This is the side wall of a cabinet for 19 inch rack units, indoors. One shape should serve left and right, which makes eight a year.

Heights are from the top of the cabinet's floor plate, 600 x 1,300 mm, on whose long edge the wall is welded. The roof lies at 2,162 mm.

At the front, two 42 kg generators fasten at 537 and 727 mm, and at 807 and 997 mm. Their screw holes are 465 mm apart across the cabinet, and their bodies are 436 mm wide. Shelves, welded between the walls, take their weight. Two front doors and the full-height back fasten with the same 465 mm spacing, at 60, 436, 1,098 and 2,102 mm, front and rear. All these use M5 screws, driven from outside where no one can hold a nut. The threads come as press-in nuts that need a 6.4 mm hole.

The wall and the frame for the rack units can be one piece: a sheet folded into a flat C, with a 75 mm flange at the front and another at the rear. The flanges leave 450 mm between left and right, so the 436 mm generators pass. They also stiffen the long upright edges.

The screw holes follow from the 465 mm spacing: 232.5 mm from the cabinet's middle, on the flange. There are eight in each flange, at the heights of doors, back and generators, cut to 6.4 mm for the press-in nuts.

Front and rear flanges have the same holes, although the rear needs only four. The piece is then symmetrical, and turned round it becomes the opposite wall.

The shelves pass the generators' weight to the two walls, 42 kg or about 410 N each, and the walls pass it to the floor. Even over only 400 mm of the wall's depth that is about 0.5 MPa, so 2 mm sheet is enough, and it is thick enough to hold the nuts. Steel DC01 folds well. The wall is laser-cut and folded with a 2.5 mm inside radius. Then the nuts are pressed in and the cabinet is welded, both on bare steel, and only then is it powder-coated against rust, with the threads plugged.

The part in CadQuery (millimetres):

```python
"""Cabinet side. The left side, with a rack flange at the front and at the rear; turned round, the right.

x and y are from the cabinet's middle, with the front toward -y. z is from the room's floor: the top of the floor plate, where the wall starts, is at z = 88.
"""

import cadquery as cq


def row(count, pitch, middle=0):
    """Evenly spaced places about a middle."""
    return [middle + (i - (count - 1) / 2) * pitch for i in range(count)]


BEND_RADIUS = {1.5: 2.5, 2: 2.5, 3: 4}  # inside radius for each sheet thickness
BOTH = (-1, 1)
BASE_Z = 80
CABINET_W = 600
CABINET_D = 1300
CABINET_Z = BASE_Z + 8
CABINET_TOP = 2250
CLINCH_HOLE = 6.4
RACK_FLANGE = 75
RACK_HOLES = 465
GENERATOR_H = 266
GENERATOR_Z = (720, 990)
DOOR_Z = ((CABINET_Z, 584), (1126, CABINET_TOP))


def cabinet_door_screws(z0, z1):
    return [(s * RACK_HOLES / 2, 0, z) for s in BOTH for z in (z0 + 60, z1 - 60)]


half = CABINET_W / 2
t = 2
height = CABINET_TOP - CABINET_Z
holes = [z for span in DOOR_Z for _, _, z in cabinet_door_screws(*span)[:2]] + [z + v for z in GENERATOR_Z for v in row(2, GENERATOR_H - 76)]

hollow = (
    cq.Workplane("XY", origin=(t - half, 0, CABINET_Z))
    .box(RACK_FLANGE - t, CABINET_D - 2 * t, height, centered=(False, True, False))
    .edges("|Z and <X")
    .fillet(BEND_RADIUS[t])
)
drills = (
    cq.Workplane("XZ")
    .pushPoints([(-RACK_HOLES / 2, z) for z in holes])
    .circle(CLINCH_HOLE / 2)
    .extrude(CABINET_D, both=True)
)
side = (
    cq.Workplane("XY", origin=(-half, 0, CABINET_Z))
    .box(RACK_FLANGE, CABINET_D, height, centered=(False, True, False))
    .edges("|Z and <X")
    .fillet(BEND_RADIUS[t] + t)
    .cut(hollow)
    .cut(drills)
)

result = side
```
